This body of a robot's elbow joint holds the drive and an arm tube. 3,000 a year.

Origin: where joint axis z meets tube axis x. Angles run from x.

1. Gear Ø69: enters at z −42.5, seats at −16. Twelve M2.5 screws on Ø63, first at 15°, enter 6.5 mm.
2. Shaft seal Ø21 × 3 from −16. Bearing Ø24 × 5 with 1 mm washer from −12.
3. Stator Ø50 × 11 from −2.4; coils 4 mm beyond each end.
4. Bearing plate Ø68 seats at 15.5, pilot Ø49.99 × 2.3 below; three M3 screws at radius 30.5: 85°, 205°, 325°.
5. Gear, bearing and plate share one axis closely.
6. Tube spigot Ø66.96 × 6.7, whose own shoulder lands on the port's lip at x 52; port shoulder at x 45, eight radial M3 countersunk screws 3.5 mm beyond it, first 22.5° from z.
7. Cap Ø75 on a plane through z 26.5, rising 21° toward x.
8. A 15 × 6 mm plug passes from tube to cap; motor leads at 270°.
9. Torque 35 N m; IP64, by a foam gasket under the cap, squeezed to 2.1 mm, a rubber band over the tube's screws (seat Ø73 × 8 from x 45), and a PTFE wear ring pressed into the gear's mouth at z −42.5 (collar Ø69.08 × 2.5).

Two round bodies meet at a right angle, with wire passages inside. Milling that from solid wastes most of the block, so it is gravity die cast in A356, treated to T6, then bored. Powder coat protects the outside.

- The barrel is Ø75, which leaves 3 mm round the gear and matches the cap.
- Gear, bearing and plate seats are bored to H6, to keep the shaft central.
- The tube's spigot enters a lip 3 mm thick and 7 mm long, with eight countersunk holes.
- The plug's way is a funnel from the port into a 17 mm wide slot, 2.5 mm clear of the stator bore. The funnel's inner end lies 5 mm above the port's axis; on the axis it would break into the gear's screw holes at ±15°.
- The gear's threads are 7.5 mm deep, since M2.5 screws in cast aluminium need a long hold.

The part in build123d (millimetres):

```python
"""Medium housing."""

from dataclasses import dataclass
from functools import cache
from math import cos, radians, sin
from build123d import *

PITCH = {2: 0.4, 2.5: 0.45, 3: 0.5, 4: 0.7, 6: 1.0}
CLEARANCE = {2: 2.4, 2.5: 2.9, 3: 3.4, 4: 4.5, 6: 6.6}
SUNK_HEAD = {3: 5.6, 4: 7.5}  # DIN 965
TAP_RUN_OUT = 2  # pitches of core hole under a thread
LEAD_IN = 0.5
SNUG = 0.01  # least play (H6/g6) of the fine-bored seats that centre the wave generator: gear, front bearing and rear plate
BAND_SEAT = 1  # depth under the outside
BAND_STRETCH = 0.015  # the rubber band over the seam is moulded this share under size
LIP_WALL = 3
SEAM_GAP = 1  # from the lip's end to the end of the rubber band's seat, filled by the arm tube
SCREW_SINK = 0.2
ROOM_WALL = 3
STATOR_WALL = 2.5  # to the bus plug's way
LEAD_WAY, LEAD_WAY_DEPTH = 8, 7
FUNNEL_R = 9
SHAFT_D = 15
SEAL_WIDTH, SEAL_WALL, SEAL_LEDGE = 3, 3, 1
REAR_BEARING = ("6802", 24, 5)  # name, outside, width; in this housing its outer ring slides, so that the spring washer can load it
PRELOADS = {24: (23.6, 19.5, 0.3, 35, 1), 32: (31.6, 26.4, 0.4, 50, 1.6)}  # wave washers by bearing: outside, bore, strip, newtons, working height
PLATE_T = 10
PLATE_PILOT = 2.3
WINDING_GAP = 0.6
PLATE_SCREW_ANGLES = (85, 205, 325)
FRICTION_T = 2
STAR_T = 1.5
FRICTION_WASHER_T = 1
WAVE_T = 1.5
SHIM_T = 0.5
MOTOR_RING_T = 2.5
OUTPUT_RING_T = 1.5
RING_GAP, READER_CHIP_T = 0.4, 0.9
MOTOR_SHIM_T = 0.5
OUTPUT_SHIM_T = 1
RING_HUB_H = 4.2
SOLENOID_ANGLE = 120
POST_L = 8
CAP_POST_L = 5
POST_STUD = 6
BOARD_T = 1.6
GUARD_T = 1.5
READER_POST_L = 5


@dataclass(frozen=True)
class Size:
    """A joint module. Its axis is Z, with the output below and the cap above; its port points along X through the origin."""
    name: str
    r: float  # housing
    out: float  # origin to the housing's output end
    port: float  # origin to the port's shoulder
    blend: float
    rim: float  # height of the sloping rim on the axis
    slope: float
    top: float  # crown of the cap
    crown: tuple  # its middle toward the port, and its radius
    edge: float  # radius of the cap's shoulder
    band: float
    seam_m: float  # seam screws: thread, length, count
    seam_l: float
    seam_n: int
    frame: int  # strain wave gear with its crossed roller bearing
    gear_nm: tuple  # rated, repeated peak and momentary torque
    gear_d: float
    gear_l: float
    gear_pcd: float
    gear_m: float
    gear_n: int
    gear_screw_l: float
    race_l: float
    brim: float
    spline_d: float
    spline_l: float
    spline_pcd: float
    spline_screw_l: float
    bearing: tuple  # front bearing of the motor shaft
    motor_d: float  # frameless motor
    stack: float
    winding: float
    gap_d: float
    rotor_bore: float
    slots: int
    brake_spring: tuple  # turns, strip and newtons; the brake slips at 35 N m, about twice what weight and payload ask
    pin_r: float  # brake pin
    guard_r: float
    way_w: float  # the bus plug's way from the port to the board: width, the funnel's mouth, and its floor above the port's axis
    mouth_r: float
    funnel_z: float
    sockets: tuple  # middle and turn of the drive board's sockets: bus by the tube, bus by the port, motor, brake, encoder, slip ring
    capacitors: tuple  # middles of the bridge's bulk capacitors
    amps: float  # from the bus at rated torque and full speed, with losses
    rated: float  # N m
    peak: float
    speed: float  # degrees a second

    # radii
    lip_r = property(lambda s: s.r - BAND_SEAT)
    band_r = property(lambda s: s.lip_r * (1 - BAND_STRETCH))
    spigot_r = property(lambda s: s.lip_r - LIP_WALL)
    room_r = property(lambda s: s.r - ROOM_WALL)
    plate_r = property(lambda s: s.room_r - 0.5)
    board_r = property(lambda s: s.room_r - 0.7)
    post_r = property(lambda s: s.r - 7)
    star_r = property(lambda s: s.pin_r + 1)
    recess_r = property(lambda s: s.star_r + 0.7)
    tooth_r = property(lambda s: s.frame * 2.54 / 2)
    way_r = property(lambda s: s.motor_d / 2 + STATOR_WALL)
    notch_r = property(lambda s: s.r - 8.5)
    # along a seam, from the port's shoulder
    lip = property(lambda s: s.band - SEAM_GAP)
    seam_z = property(lambda s: s.lip / 2)
    reach = property(lambda s: s.out + s.band)
    # heights on the axis
    z_web = property(lambda s: s.gear_l - s.out)
    z_seat = property(lambda s: s.z_web + SEAL_WIDTH + SEAL_LEDGE)
    z_floor = property(lambda s: s.z_seat + s.bearing[2])
    z_bearing = property(lambda s: s.z_seat + PRELOADS[s.bearing[1]][4])
    z_shoulder = property(lambda s: s.z_bearing + s.bearing[2])
    z_stack = property(lambda s: s.z_floor + WINDING_GAP + s.winding)
    z_plate = property(lambda s: s.z_stack + s.stack + s.winding + WINDING_GAP + PLATE_PILOT)
    z_star = property(lambda s: s.z_plate + REAR_BEARING[2] + FRICTION_T)
    z_flat = property(lambda s: s.z_star + STAR_T / 2)
    z_wave = property(lambda s: s.z_star + STAR_T + FRICTION_WASHER_T)
    z_clip = property(lambda s: s.z_wave + WAVE_T + SHIM_T)
    z_ring = property(lambda s: s.z_board - READER_CHIP_T - RING_GAP - MOTOR_RING_T)
    z_ring_seat = property(lambda s: s.z_ring - MOTOR_SHIM_T)
    z_deck = property(lambda s: s.z_plate + PLATE_T)
    z_board = property(lambda s: s.z_deck + POST_L)
    z_guard = property(lambda s: s.z_board + BOARD_T + POST_L)
    z_reader = property(lambda s: s.z_board + BOARD_T + READER_POST_L)
    z_output_ring = property(lambda s: s.z_reader - READER_CHIP_T - RING_GAP - OUTPUT_RING_T)
    z_output_seat = property(lambda s: s.z_output_ring - OUTPUT_SHIM_T)
    z_tube = property(lambda s: s.z_output_ring + RING_HUB_H - 0.2)
    z_boss = property(lambda s: s.z_guard + GUARD_T + CAP_POST_L)
    # frames
    port_plane = property(lambda s: Plane((s.port, 0, 0), x_dir=(0, 0, 1), z_dir=(1, 0, 0)))
    rim_plane = property(lambda s: Plane(Location((0, 0, s.rim), (0, -s.slope, 0))))
    solenoid = property(lambda s: Rot(0, 0, SOLENOID_ANGLE) * Pos(s.pin_r, 0, s.z_deck))


MEDIUM = Size("Medium", r=37.5, out=42.5, port=45, blend=5, rim=26.5, slope=21, top=58, crown=(5, 170), edge=8, band=8, seam_m=3, seam_l=8, seam_n=8,
              frame=17, gear_nm=(24, 54, 108), gear_d=69, gear_l=26.5, gear_pcd=63, gear_m=2.5, gear_n=12, gear_screw_l=20, race_l=11, brim=2.5,
              spline_d=56, spline_l=6.5, spline_pcd=50, spline_screw_l=16, bearing=REAR_BEARING,
              motor_d=50, stack=11, winding=4, gap_d=35, rotor_bore=26, slots=12, brake_spring=(2, 0.3, 130), pin_r=22, guard_r=17.5,
              way_w=17, mouth_r=23, funnel_z=5,
              sockets=((19, -10, 242), (19.5, 10, 118), (-3, -21.5, 0), (-22, 14, 120), (-18, -19.5, 0)),
              capacitors=((-3, 28), (6, 27.5)), amps=2.4, rated=22, peak=28, speed=180)
UP = (Align.CENTER, Align.CENTER, Align.MIN)
DOWN = (Align.CENTER, Align.CENTER, Align.MAX)
FLIP = Rot(180, 0, 0)


def polar(r, angle):
    return r * cos(radians(angle)), r * sin(radians(angle))


def half_section(*corners):
    """The sketch of a turned piece: corners (r, z), or (r, z, size) for a chamfer, or (r, z, -size) for a fillet."""
    with BuildSketch(Plane.XZ) as sketch:
        with BuildLine():
            Polyline([corner[:2] for corner in corners], close=True)
        make_face()
        for r, z, size in (corner for corner in corners if len(corner) == 3):
            vertex = sketch.vertices().sort_by_distance((r, z, 0))[0]
            if size > 0:
                chamfer(vertex, size)
            else:
                fillet(vertex, -size)
    return sketch.sketch


def blind_hole(d, depth):
    Cylinder(d / 2, depth, align=DOWN, mode=Mode.SUBTRACT)


def tapped_hole(d, depth):
    blind_hole(d, depth)
    blind_hole(d - PITCH[d], depth + TAP_RUN_OUT * PITCH[d])


def bolt_circle(pcd, count, z=0, start=0):
    return [Pos(*polar(pcd / 2, start + 360 * k / count), z) for k in range(count)]


def at_angles(r, angles, z=0):
    return [Rot(0, 0, angle) * Pos(r, 0, z) for angle in angles]


def radial(r, z, count=1, start=0):
    """Places round a cylinder, with Z pointing outward."""
    return [Rot(0, 0, start + 360 * k / count) * Pos(r, 0, z) * Rot(0, 90, 0) for k in range(count)]


def seam_places(s, r):
    return radial(r, s.seam_z, s.seam_n, 180 / s.seam_n)


def gear_places(s, z):
    return bolt_circle(s.gear_pcd, s.gear_n, z, 180 / s.gear_n)


def flipped(places):
    return [place * FLIP for place in places]


@cache
def seam_lip(s):
    """The lip that takes a spigot, standing on its shoulder, with countersunk radial holes."""
    with BuildPart() as lip:
        revolve(half_section((s.spigot_r, 0), (s.lip_r, 0), (s.lip_r, s.lip), (s.spigot_r, s.lip, LEAD_IN)), Axis.Z)
        with Locations(seam_places(s, s.lip_r + SCREW_SINK)):
            blind_hole(CLEARANCE[s.seam_m], LIP_WALL + 1)
            mouth = SUNK_HEAD[s.seam_m] / 2 + 2 * SCREW_SINK
            Cone(1, mouth, mouth - 1, align=DOWN, mode=Mode.SUBTRACT)
    return lip.part


@cache
def housing_body(s, stock=0):
    """The solid T: a barrel and a port that blend into each other, cut off at a slope for the cap."""
    with BuildPart() as body:
        Cylinder(s.r, 4 * s.r, rotation=(0, 0, 180))
        with Locations(Rot(0, 90, 0)):
            Cone(s.r - 1, s.r + 1, 2 * s.port, align=UP)
        fillet(body.edges().filter_by(GeomType.BSPLINE), s.blend)
        split(bisect_by=Plane.XY.offset(-s.out - stock))
        split(bisect_by=s.rim_plane.offset(stock), keep=Keep.BOTTOM)
        split(bisect_by=s.port_plane, keep=Keep.BOTTOM)
    return body.part


@cache
def housing_ways(s):
    """The cored ways: a funnel from the port, a shaft up to the board, and a pocket for the motor's leads"""
    with BuildPart() as ways:
        for x, z, r in ((s.way_r, s.funnel_z, FUNNEL_R), (s.port, 0, s.mouth_r)):
            with BuildSketch(Plane((x, 0, z), x_dir=(0, 0, -1), z_dir=(1, 0, 0))):
                Circle(r)
        loft(ruled=True)
        with BuildSketch(Plane.XY.offset(s.funnel_z)):
            with Locations((s.way_r, 0)):
                RectangleRounded(s.room_r - s.way_r - 0.3, s.way_w, 2, align=(Align.MIN, Align.CENTER))
        extrude(amount=s.z_plate + 3 - s.funnel_z)
        with BuildSketch(Plane.XY.offset(s.z_plate - LEAD_WAY_DEPTH)):
            with Locations((0, 0.5 - s.room_r)):
                RectangleRounded(LEAD_WAY, s.room_r / 2, 3, align=(Align.CENTER, Align.MIN))
        extrude(amount=LEAD_WAY_DEPTH + 3)
    return ways.part


def gear_thread(s):
    return s.gear_screw_l - s.race_l - s.brim + 1


s = MEDIUM

seal_r, bearing_r, stator_r = SHAFT_D / 2 + SEAL_WALL, (s.bearing[1] + SNUG) / 2, s.motor_d / 2
with BuildPart() as part:
    add(housing_body(s))
    with Locations(s.port_plane):
        add(seam_lip(s))
    # seats of gear, seal, bearing, stator and rear plate
    revolve(half_section((0, -s.out), (s.gear_d / 2 + LEAD_IN, -s.out), (s.gear_d / 2, LEAD_IN - s.out), (s.gear_d / 2, s.z_web),
                         (seal_r, s.z_web, LEAD_IN), (seal_r, s.z_web + SEAL_WIDTH), (seal_r - 1, s.z_web + SEAL_WIDTH),
                         (seal_r - 1, s.z_seat), (bearing_r, s.z_seat), (bearing_r, s.z_floor, LEAD_IN),
                         (stator_r - 1, s.z_floor), (stator_r - 1, s.z_stack),
                         (stator_r, s.z_stack), (stator_r, s.z_plate, LEAD_IN), (s.room_r, s.z_plate), (s.room_r, s.top), (0, s.top)),
            Axis.Z, mode=Mode.SUBTRACT)
    add(housing_ways(s), mode=Mode.SUBTRACT)
    with Locations(flipped(gear_places(s, s.z_web))):
        tapped_hole(s.gear_m, gear_thread(s))
    with Locations(at_angles(s.post_r, PLATE_SCREW_ANGLES, s.z_plate)):
        tapped_hole(3, POST_STUD + 1)

result = part.part
```
